- Outer panel of a sliding cab door, one a side, 200 a year.
- Datum: the door's front lower corner; (to the rear, up).
- Steel tube frame behind: 1,125 x 1,130, front edge bowed back 36 degrees above 650 (radius 520), top corner radius 130. The belt rail's top is at 560.
- Pane: its rubber channel grips a 2 mm edge, reaches 12 beyond the opening, and follows (250, 580), (1045, 580), (1045, 1085), (240, 1085), (110, 905), (55, 740), with radii 30, 50, 50, 90, 200, 30.
- Handle: at (110, 440), M6 screws 45 above and below; its finger, 8 x 16, moves through the panel.
- Trolley screws M6: (382, 1120), (418, 1120), (1052, 10), (1087, 10).
- Moved by hand, in all weather.

The rubber channel fixes the sheet at 2 mm. In DC01 the panel weighs about 12 kg. Aluminium would save 8 kg, but it can't be welded to the steel frame and would need bonding or rivets.

It stays flat, with no folded rim, because the tube frame stiffens it. One laser cut makes the outline, the window and all holes, and the same blank serves left and right when turned over.

The window's lower edge leaves 20 above the belt rail, so the rubber clears it by 8. The handle gets two 6.6 holes and a 36 x 24 cut-out, which gives its finger room to work the latch. The trolley screws pass through 6.6 holes and clamp on the frame, so the thin sheet doesn't carry the door.

CAD program (CadQuery, mm):

```python
"""Door skin. y runs to the rear and z up; the door's front lower corner lies at y = -760, z = 650, and x = 0 is the middle of the sheet."""

from math import radians, sin, tan
import cadquery as cq

CLEAR = {3: 3.4, 4: 4.5, 5: 5.5, 6: 6.6, 8: 9, 10: 11, 12: 13.5, 14: 15.5, 16: 17.5}  # clearance holes; a hole at the nominal size is tapped
SKIN_T = 2
DOOR_TUBE = 20
DOOR_FRONT = -760
DOOR_REAR = 365
DOOR_LOW = 650
DOOR_TOP = 1780
DOOR_BOW = (1300, 520, 36, 130)  # where the front edge starts to bow, its radius and angle, the top corner's radius
WINDOW = [(-510, 1230, 30), (285, 1230, 50), (285, 1735, 50), (-520, 1735, 90), (-650, 1555, 200), (-705, 1390, 30)]
HANDLE_AT = (-650, 1090)
HANDLE_SCREWS = (-45, 45)
LOW_TRACK = (747, 660)
TOP_TROLLEY_Y = -360
LOW_TROLLEY_Y = 422
TOP_TROLLEY_SCREWS, LOW_TROLLEY_SCREWS = (-18, 18), (-130, -95)


def outline(points):
    """A sketch through corners (u, v), or (u, v, radius) where one is rounded."""
    spots = [cq.Vector(*p[:2]) for p in points]
    sketch = cq.Workplane("YZ")
    for k, p in enumerate(points):
        here = spots[k]
        back, on = (spots[k - 1] - here).normalized(), (spots[(k + 1) % len(spots)] - here).normalized()
        r, half = p[2] if len(p) > 2 else 0, back.getAngle(on) / 2
        start, end = here + back * (r / tan(half)), here + on * (r / tan(half))
        sketch = sketch.lineTo(start.x, start.y) if k else sketch.moveTo(start.x, start.y)
        if r:
            middle = here + (back + on).normalized() * (r / sin(half) - r)
            sketch = sketch.threePointArc((middle.x, middle.y), (end.x, end.y))
    return sketch.close()


def bowed(front, bottom, start, radius, angle, corner, top, rear):
    """A path in y, z: up, back through a long bow, round a corner and level to the rear."""
    knee = start + radius * tan(radians(angle / 2))
    return [(front, bottom), (front, knee, radius), (front + (top - knee) * tan(radians(angle)), top, corner), (rear, top)]


DOOR_LINE = bowed(DOOR_FRONT, DOOR_LOW, *DOOR_BOW, DOOR_TOP, DOOR_REAR)
TOP_TROLLEY_HOLES = [(TOP_TROLLEY_Y + y, DOOR_TOP - DOOR_TUBE / 2) for y in TOP_TROLLEY_SCREWS]
LOW_TROLLEY_HOLES = [(LOW_TROLLEY_Y + y, LOW_TRACK[1]) for y in LOW_TROLLEY_SCREWS]
HANDLE_HOLES = [(HANDLE_AT[0], HANDLE_AT[1] + z) for z in HANDLE_SCREWS]


def make_door_skin():
    skin = outline([*DOOR_LINE, (DOOR_REAR, DOOR_LOW)]).extrude(SKIN_T / 2, both=True)
    window = outline(WINDOW).extrude(SKIN_T, both=True)
    screws = (
        cq.Workplane("YZ")
        .pushPoints(TOP_TROLLEY_HOLES + LOW_TROLLEY_HOLES + HANDLE_HOLES)
        .circle(CLEAR[6] / 2)
        .extrude(SKIN_T, both=True)
    )
    finger = cq.Workplane("YZ").center(*HANDLE_AT).rect(36, 24).extrude(SKIN_T, both=True).edges("|X").fillet(4)  # for the paddle's finger
    return skin.cut(window).cut(screws).cut(finger)


result = make_door_skin()
```
